Inside a boot buckle, a toothed strap has to be held up against the pawl that catches it; this part does that, and swings with the pawl on a common pin of up to 2.78 mm. From the pin's axis, the strap's middle runs 5.5 mm below; it is 15.3 × 1.8 mm with 1.2 mm teeth on top. The pawl's nose meets a tooth 7 mm behind the pin and 4 mm below it. The pawl is 15.6 mm wide between its flanks, its thumb plate, 18.6 mm wide and reaching 19 mm ahead, lies 3.2 mm above the pin, and it should lift 16 degrees and no further. A torsion spring round the pin needs a rest for its 0.7 mm leg, 9 mm ahead. The lever's legs stand 20 mm apart, the base plate lies 8.4 mm below, and a ridge begins 17.8 mm ahead. Two rivet tails, 4.5 mm across, stand 0.5 mm above the plate, 7.5 mm ahead of the pin and 12 mm behind it. The strap pulls with 100 N. 80,000 are needed yearly.

The strap's pull also turns the pawl's nose downward, so the strap needs a floor under it. The part is a frame round the strap, moulded in PA6-GF30 for stiffness in thin sections.

Its sides are 1.5 mm thick and 19.2 mm apart outside, which leaves 0.4 mm to each lever leg. Their 3 mm holes run freely on the pin. The floor is 1.4 mm thick and clears the base plate by 0.4 mm. Its front bar takes about 100 × 5.5 / 13.75 = 40 N from the strap. Over a 16.2 mm span, 4.5 mm wide, that bends it to some 55 MPa, which the glass-filled nylon bears. The gate is on this bar, so that it has no weld line.

A bridge over the strap, 0.6 mm above the teeth, is the spring's rest. The floor is open beneath it, so the mould's core can form it without a slide. The opening also clears the front rivet's tail, and the floor ends short of the rear one. The sides' upper edges slope down ahead of the pin and stop the pawl at 16 degrees.

The part in FreeCAD (millimetres):

```python
"""Carrier. The origin lies 15 mm ahead of the pin's axis and 10.6 mm below it; x points ahead and z up."""

from math import acos, atan2, cos, hypot, radians, sin, tan

import FreeCAD as App
import Part
from FreeCAD import Vector

PIN_X = -15
PIN_Z = 10.6
PIN_BORE = 3  # in carrier and pawl: between the lever's legs the coiled pin keeps its free size, 2.65 to 2.78 by ISO 8750
CARRIER_IN = 8
CARRIER_OUT = 9.6
CARRIER_X = (-24, 1)
CARRIER_Z = (2.6, 4)
BRIDGE_X = (-9, -4.5)
BRIDGE_Z = (7.8, 9)
PAWL_Z = 13.8
PAWL_LIFT = 16


def block(x0, x1, width, z0, z1, draft):
    """A block that narrows from z0 to z1."""
    inset = abs(z1 - z0) * tan(radians(draft))
    (low, a), (high, b) = sorted([(z0, 0), (z1, inset)])
    y = width / 2
    # a wedge tapers along its y axis, which is then turned up to z
    wedge = Part.makeWedge(
        x0 + a, low, a - y, b - y, x0 + b,
        x1 - a, high, y - a, y - b, x1 - b,
    )
    return wedge.rotated(Vector(0, 0, 0), Vector(1, 0, 0), 90)


def tangent_point(point, radius, side):
    """Where the line from a point touches the round over the pin."""
    dx, dz = point[0] - PIN_X, point[1] - PIN_Z
    angle = atan2(dz, dx) + side * acos(radius / hypot(dx, dz))
    return PIN_X + radius * cos(angle), PIN_Z + radius * sin(angle)


def make_carrier():  # a frame round the strap, which holds it against the pawl; the spring bears on its bridge
    (rear, front), (bottom, floor), inside = CARRIER_X, CARRIER_Z, 2 * CARRIER_IN + 0.2
    radius = PAWL_Z - PIN_Z - 0.1
    rear_top = (rear + 1, BRIDGE_Z[1] - 0.5)
    # the slope in front of the pin stops the pawl
    front_top = (front - 0.2, PAWL_Z - (front - PIN_X - 0.5) * tan(radians(PAWL_LIFT)))
    outline = [
        tangent_point(rear_top, radius, -1),
        rear_top,
        (rear, bottom),
        (front, bottom),
        front_top,
        tangent_point(front_top, radius, 1),
    ]
    points = [Vector(x, -12, z) for x, z in outline]
    arc = Part.Arc(points[-1], Vector(PIN_X, -12, PIN_Z + radius), points[0])
    profile = Part.Wire(Part.makePolygon(points).Edges + [arc.toShape()])
    carrier = Part.Face(profile).extrude(Vector(0, 24, 0))
    bore = Part.makeCylinder(PIN_BORE / 2, 120, Vector(PIN_X, -60, PIN_Z), Vector(0, 1, 0))
    return (
        carrier.common(block(-30, 10, 2 * CARRIER_OUT, bottom, 14, 0.6))
        .cut(block(-30, BRIDGE_X[0], inside, 14, floor, 0.6))
        .cut(block(BRIDGE_X[1], 10, inside, 14, floor, 0.6))
        .cut(block(-30, 10, inside, 14, BRIDGE_Z[1], 0.6))
        .cut(block(BRIDGE_X[0] - 2, BRIDGE_X[1] + 1, inside + 0.1, 1, BRIDGE_Z[0], 0.6))
        .cut(bore)
        .removeSplitter()
    )


result = make_carrier()
Part.show(result)
```
